The flight electronics of a spray drone sit on its front cross beam and need a cover against spray, sun and washing. The units are sealed, so water may enter if it drains.

Datum: aircraft centre, x right, y forward, z up from the ground. The beam fills y 273 to 298, z 512 to 557, with M4 threads in its underside at x ±70. Electronics reach z 595. Corner blocks end at z 588, with M5 threads in their tops at (±145.5, 277.5); arm hinges beside them reach z 592. Behind, the cover meets the tank on the line (±230, 192), (±115, 243).

A 22 mm wide bracket sticks out of the beam at x -112, up to z 586. When folded, a 50 mm arm tube crosses in front at z 552, its axis from (188, 351) rising 8° forward as it runs left. For the first 82 mm from there it sits in a socket up to 59 mm across, with a screw head on top that reaches z 588.

2,000 a year. Removal with ordinary drivers.

ASA stands the sun without paint, and a 2.5 mm wall is enough for a shell that carries only wash and weather. One moulding makes the whole cover, its outer mould half leaving forward.

Every opening follows from that pull. The shell is cut away over the beam and hinges, and a slot, open along the pull and narrowing forward from 27 to 25 mm, clears the bracket. The underside is open from just ahead of the beam backwards, and the short floor in front slopes down to it, so water runs out. A hollow in the front right makes room for the folded arm.

The rear edge follows the tank's line, which continues the shape without a flange.

Four tabs hold it. Two, 3 mm thick, slide under the beam and take M4 screws from below. Two stand on the corner blocks and take M5 screws from above, through 9.5 mm holes in the skin that let a driver in. The tabs lie along the pull as well, so the tool needs no slides for them; their holes are drilled afterwards. Inside corners of the shell are rounded to 1.2 mm. The roots of all four tabs get the same radius, since the screws' load enters there and a knock could start a crack from a sharp corner. The model has it beside the lower tabs, where they leave the floor, and beneath the upper ones. Under each lower tab a ramp takes up the 0.85 mm step to the floor. The tabs' other seams run out to nothing or climb the curved front, and the model leaves them sharp: there the mould's drawing calls for 1.2 mm on the edges of the core. It also turns the inner end of the radius beneath the right upper tab along the pull, since in the model that end leans 10° against it and would catch on the core.

The model, in CadQuery:

```python
"""Nose cover."""

import math
import cadquery as cq

INSIDE_R, SHUT_LEAN = 1.2, 4  # inside corners are rounded with half a wall; where the halves of a mould shut on each other they lean from the pull
BEAM_W = 25
BEAM_Z = 512
CROSS_Y = 285.5
NOSE_SCREW_X = (-70, 70)
CORNER_H = 76
CORNER_TOP = BEAM_Z + CORNER_H
END_CLAW_X = 112
COVER_WALL, COVER_SCREW = 2.5, (145.5, 277.5)  # x and y of the screw into each corner block
NOSE = [((0, 245, 705), 90, 57.5), ((114, 244, 705), 40, 48), ((195, 215, 630), 9, 0), ((179, 322, 610), 42, 0), ((0, 368, 620), 90, 0), ((0, 365, 620), 90, -20),
        ((173, 330, 585), 8, -19), ((0, 305, 508), 90, SHUT_LEAN - 90), ((0, 170, 600), -90, 0)]
NOSE_EDGE = [(-230, 192), (-115, 243), (115, 243), (230, 192)]  # where the nose meets the tank
KNUCKLE_ROOM = 592
Z = cq.Vector(0, 0, 1)
XY, XZ, YZ = cq.Plane.named("XY"), cq.Plane.named("XZ"), cq.Plane.named("YZ")


def sin(angle):
    return math.sin(math.radians(angle))


def cos(angle):
    return math.cos(math.radians(angle))


def tan(angle):
    return math.tan(math.radians(angle))


def rect(u0, u1, v0, v1):
    return [(u0, v0), (u1, v0), (u1, v1), (u0, v1)]


def corners(points, r=0, inset=0):
    """Each corner (u, v, radius if not r) of an outline drawn in by inset, as the start, middle and end of its arc and its radius."""
    spots = [cq.Vector(p[0], p[1], 0) for p in points]
    sense = math.copysign(1, sum(a.cross(b).z for a, b in zip(spots, spots[1:] + spots[:1])))
    out = []
    for k, p in enumerate(spots):
        a, b = (p - spots[k - 1]).normalized(), (spots[(k + 1) % len(spots)] - p).normalized()
        turn = math.atan2(a.cross(b).z, a.dot(b))
        inward = Z.cross(a + b).normalized() * sense
        p = p + inward * (inset / math.cos(turn / 2))
        radius = points[k][2] if len(points[k]) > 2 else r
        radius = radius and max(radius - inset * math.copysign(1, turn * sense), 0.3)
        run = radius * abs(math.tan(turn / 2))
        out.append((p - a * run, p + inward * math.copysign(radius / math.cos(turn / 2) - radius, turn * sense), p + b * run, radius))
    return out


def outline(points, r=0, inset=0):
    arcs, edges = corners(points, r, inset), []
    for (start, middle, end, radius), following in zip(arcs, arcs[1:] + arcs[:1]):
        if radius:
            edges.append(cq.Edge.makeThreePointArc(start, middle, end))
        if (following[0] - end).Length > 1e-5:
            edges.append(cq.Edge.makeLine(end, following[0]))
    return cq.Wire.assembleEdges(edges)


def pad(points, start, end, r=0, draft=0, plane=XY):
    """An outline extruded from start to end along the plane's normal; it narrows on the way by the draft angle."""
    first = outline(points, r).moved(plane.location * cq.Location((0, 0, start)))
    if not draft:
        return cq.Workplane(obj=cq.Solid.extrudeLinear(first, [], plane.zDir * (end - start)))
    last = outline(points, r, abs(end - start) * tan(draft)).moved(plane.location * cq.Location((0, 0, end)))
    return cq.Workplane(obj=cq.Solid.makeLoft([first, last], True))


def faceted(facets, r, inset=0):
    """The body that the facets enclose, its edges rounded to r; inset gives the room behind a wall."""
    core = cq.Workplane("XY").box(3000, 3000, 3000)
    for point, bearing, rise in facets:
        normal = cq.Vector(cos(bearing) * cos(rise), sin(bearing) * cos(rise), sin(rise))
        core = core.cut(cq.Solid.makeCylinder(4500, 6000, cq.Vector(point) - normal * r, normal))
    shells = core.solids().val().shell([], r - inset).Shells()
    return cq.Workplane(obj=cq.Solid.makeSolid(max(shells, key=lambda s: s.Area())))


def carve(body, tool, r=0):
    """Cuts the tool from the body and rounds the edges where their surfaces meet to r."""
    carved = body.cut(tool)
    if not r:
        return carved
    skins = [body.shells().val(), tool.shells().val()]

    def on_both(edge):
        middle = cq.Vertex.makeVertex(*edge.positionAt(0.5).toTuple())
        return all(middle.distance(skin) < 1e-3 for skin in skins)

    return carved.edges().filter(on_both).fillet(r)


def drill(at, way, d, depth):
    """A drill that enters at a point, up (1) or down (-1); depth is to the drill's point."""
    profile = [(0, -0.5), (d / 2, -0.5), (d / 2, depth - 0.3 * d), (0, depth)]
    return cq.Workplane("XZ").polyline([(u, way * v) for u, v in profile]).close().revolve(360, (0, 0, 0), (0, 1, 0)).translate(at)


def nose_body(wall=0):
    inside_r = INSIDE_R if wall == COVER_WALL else 0
    twins = [((-x, y, z), 180 - bearing, rise) for (x, y, z), bearing, rise in NOSE if x]
    body = faceted(NOSE + twins, 12, wall)
    for side in (-1, 1):  # scoops on the shoulders
        scoop = [((side * 138, 262, 640), 90 + side * 96, -12), ((0, 262, 640), -90, -15), ((0, 262, 640), -90, -86), ((0, 0, 760), 0, 90), ((side * 260, 0, 0), 90 - side * 90, 0), ((0, 420, 0), 90, 0)]
        body = carve(body, faceted(scoop, 5, -wall), inside_r)
    room = [((45, 341, 552), -100, 0), ((0, 346, 590), -90, 80), ((0, 0, 470), 0, -90), ((0, 420, 0), 90, 0), ((260, 0, 0), 0, 0), ((-100, 0, 0), 180, 0)]
    return carve(body, faceted(room, 4, -wall), inside_r)  # for the folded front right arm


NOSE_BEHIND = [*NOSE_EDGE, (230, 100), (-230, 100)]
NOSE_TAB = 3
NOSE_HOLES = [((x, CROSS_Y, BEAM_Z - NOSE_TAB), 1, 4.5, NOSE_TAB + 3) for x in NOSE_SCREW_X] + [
    ((side * COVER_SCREW[0], COVER_SCREW[1], z), -1, d, depth) for side in (-1, 1) for z, d, depth in ((650, 9.5, 20), (CORNER_TOP + NOSE_TAB, 5.5, NOSE_TAB + 3))]


def nose_moulding():
    face = CROSS_Y + BEAM_W / 2
    within = nose_body(0.4)  # tabs end inside the wall
    cover = nose_body().cut(pad(NOSE_BEHIND, 480, 780)).cut(nose_body(COVER_WALL))
    cover = cover.cut(pad(rect(-260, 260, 440, KNUCKLE_ROOM + 4), -160, -face - 7, 0, 1.5, XZ))  # over the frame
    for side in (-1, 1):
        for x, z in ((148, CORNER_TOP + 0.5), (160, KNUCKLE_ROOM + 2)):  # beside the hinges
            cover = cover.cut(pad(rect(side * x, side * 260, 440, z), -280, -380, 0, 1.5, XZ))
        x, low, top = COVER_SCREW[0], CORNER_TOP - 0.6, CORNER_TOP + NOSE_TAB + 0.8
        angle = [(x - 10, low), (x + 9, low), (x + 9, top), (x - 6.8, top, INSIDE_R), (x - 6.8, top + 12), (x - 10, top + 12)]
        cover = cover.union(pad([(side * u, *v) for u, *v in angle], -362, 7 - COVER_SCREW[1], 0, 0.57, XZ).intersect(within))  # tab on the corner block
    cover = cover.cut(pad(rect(-END_CLAW_X - 14, -END_CLAW_X + 14, 480, KNUCKLE_ROOM - 1), -280, -380, 2, 1, XZ))  # slot for the bracket
    for x in NOSE_SCREW_X:  # tabs under the cross beam
        cover = cover.union(pad(rect(x - 14, x + 14, BEAM_Z - NOSE_TAB - 0.4, BEAM_Z + 0.31), -face - 32, 7 - CROSS_Y, 0, 0.57, XZ).intersect(within))
    # Roots of the tabs. Their other seams get the same radius on the core's edges, by the mould's drawing.
    flare = [(13.6, face - 2), (13.7, face + 7.05, INSIDE_R), (16.5, face + 7.05), (16.5, face + 10)]
    ramp = [(face - 2, BEAM_Z - 2.95), (face + 7.05, BEAM_Z - 3.92), (face + 10, BEAM_Z - 3.5), (face + 10, BEAM_Z - 1.6), (face - 2, BEAM_Z - 1.6)]
    for x in NOSE_SCREW_X:
        root = pad([(x + u, *v) for u, *v in flare] + [(x - u, *v) for u, *v in reversed(flare)], BEAM_Z - 5, BEAM_Z - 1)
        cover = cover.union(root.intersect(pad(ramp, x - 20, x + 20, plane=YZ)))
    arm_wall = cq.Plane((45, 341, 0), (sin(10), cos(10), 0), (cos(10), -sin(10), 0))  # behind the folded arm
    heels = [(350.65, CORNER_TOP - 0.4, 1.8, -148, -135.8, YZ), (-2.4, CORNER_TOP - 0.1, 0, 93.5, 105, arm_wall)]  # beneath the left and right upper tabs
    for u, z, lean, start, end, plane in heels:
        heel = [(u - 2.5, z + 2), (u - 2.5, z), (u, z, INSIDE_R), (u - lean, z - 5), (u + 4, z - 5), (u + 4, z + 2)]
        cover = cover.union(pad(heel, start, end, plane=plane).intersect(within))
    return cover


cover = nose_moulding()
for hole in NOSE_HOLES:
    cover = cover.cut(drill(*hole))

result = cover
```
